In each finger of a powered hand a sliding nut closes the finger through a pair of these. One end turns on the nut's 2.5 mm trunnion; the other works a 3 mm pin in the finger, 16 mm away. Closing pulls with up to 180 N in each. Opening is light: 5 N of push is enough. If somebody knocks the finger, though, the pin must break free and travel 12 mm toward the trunnion, then catch again by itself at the next grip. The part lives in a gap of 1.2 mm between the nut and the wall of its channel. We use 1,200 a year, in greased but unsealed joints.

The pull is strong and the push weak, so I let different features carry them. The pin sits in a slot 3.2 mm wide and pulls on its solid end. For the push, a tongue cut from the same sheet puts a rounded nose behind the pin. A knock lifts the nose 0.45 mm, and the pin runs down the slot.

The gap allows 1 mm sheet. The tongue is about 10.6 mm long and tapers from 1.3 to 0.8 mm, which spreads the bending; I still estimate 1,000 MPa at its root, so the sheet is 301 in spring temper. It should hold roughly 7 N before it lets go, to be tested.

Rails 1 mm wide run along both sides. The one nearer the pin's line takes up to 180 × 4.1 / 6.2 = 119 N, or 119 MPa. Laser cutting makes slot, tongue and 0.7 mm slits in one pass, and only the trunnion's eye is reamed afterwards.

The model, in CadQuery:

```python
"""Drive link. It pulls by the end of its slot and pushes by a spring latch. A knock snaps the drive pin past the latch and folds the finger; the next grip latches it again."""

import math
import cadquery as cq

PIVOT_D = 3
TRUNNION_D = 2.5
DRIVE_LINK = 16
DRIVE_LINK_THICK = 1
DRIVE_LINK_EYE = 2.6
FOLD_TRAVEL = 12
FOLD_PLAY = 0.2
LATCH_THICK, LATCH_NOSE_R, LATCH_LIFT, LATCH_SLIT, LINK_RAIL, LINK_BRIDGE = (1.3, 0.8), 0.7, 0.45, 0.7, 1, 2  # the latch is a tongue, thicker at its root


def polar(r, degrees, about=(0, 0)):
    return about[0] + r * math.cos(math.radians(degrees)), about[1] + r * math.sin(math.radians(degrees))


def outline(discs):
    """The closed wire that a taut band makes anticlockwise round discs (x, y, r); a point is a corner."""
    discs = [(d[0], d[1], d[2] if len(d) > 2 else 0) for d in discs]
    normals = [math.degrees(math.atan2(b[1] - a[1], b[0] - a[0]) - math.acos((a[2] - b[2]) / math.dist(a[:2], b[:2]))) for a, b in zip(discs, discs[1:] + discs[:1])]
    band = cq.Workplane("XY")
    for k, (x, y, r) in enumerate(discs):
        came = normals[k - 1]
        turn = (normals[k] - came) % 360
        start = polar(r, came, (x, y))
        band = band.lineTo(*start) if k else band.moveTo(*start)
        if r:
            band = band.threePointArc(polar(r, came + turn / 2, (x, y)), polar(r, came + turn, (x, y)))
    return band.close()


FOLD_END, FOLD_HALF = DRIVE_LINK - FOLD_PLAY / 2, (PIVOT_D + FOLD_PLAY) / 2
LATCH_DROP = PIVOT_D + LATCH_NOSE_R - FOLD_HALF - LATCH_LIFT
LATCH_ROOT, LATCH_NOSE = FOLD_END - FOLD_TRAVEL, (DRIVE_LINK - math.sqrt((PIVOT_D / 2 + LATCH_NOSE_R) ** 2 - LATCH_DROP**2), -LATCH_DROP)

r, (x, y) = LATCH_SLIT / 2, LATCH_NOSE
root, tip = (LATCH_ROOT - r, -FOLD_HALF - LATCH_THICK[0] - r, r), (x + LATCH_NOSE_R + r, -FOLD_HALF - LATCH_THICK[1] - r, r)
end = (DRIVE_LINK_EYE - tip[1] + r + LINK_RAIL) / 2

link = (
    outline([(0, 0, DRIVE_LINK_EYE), (*root[:2], r + LINK_RAIL), (FOLD_END + FOLD_HALF + LINK_BRIDGE - end, DRIVE_LINK_EYE - end, end)])
    .extrude(DRIVE_LINK_THICK)
    .cut(outline([(LATCH_ROOT, 0, FOLD_HALF), (FOLD_END, 0, FOLD_HALF)]).extrude(DRIVE_LINK_THICK))
    .union(outline([(x - 2, -FOLD_HALF - 0.1), (x, y, LATCH_NOSE_R)]).extrude(DRIVE_LINK_THICK))
)
for slit in ([root, tip], [tip, (tip[0], 0, r)]):
    link = link.cut(outline(slit).extrude(DRIVE_LINK_THICK))
link = link.cut(cq.Workplane("XY").circle(TRUNNION_D / 2).extrude(DRIVE_LINK_THICK))

result = link
```
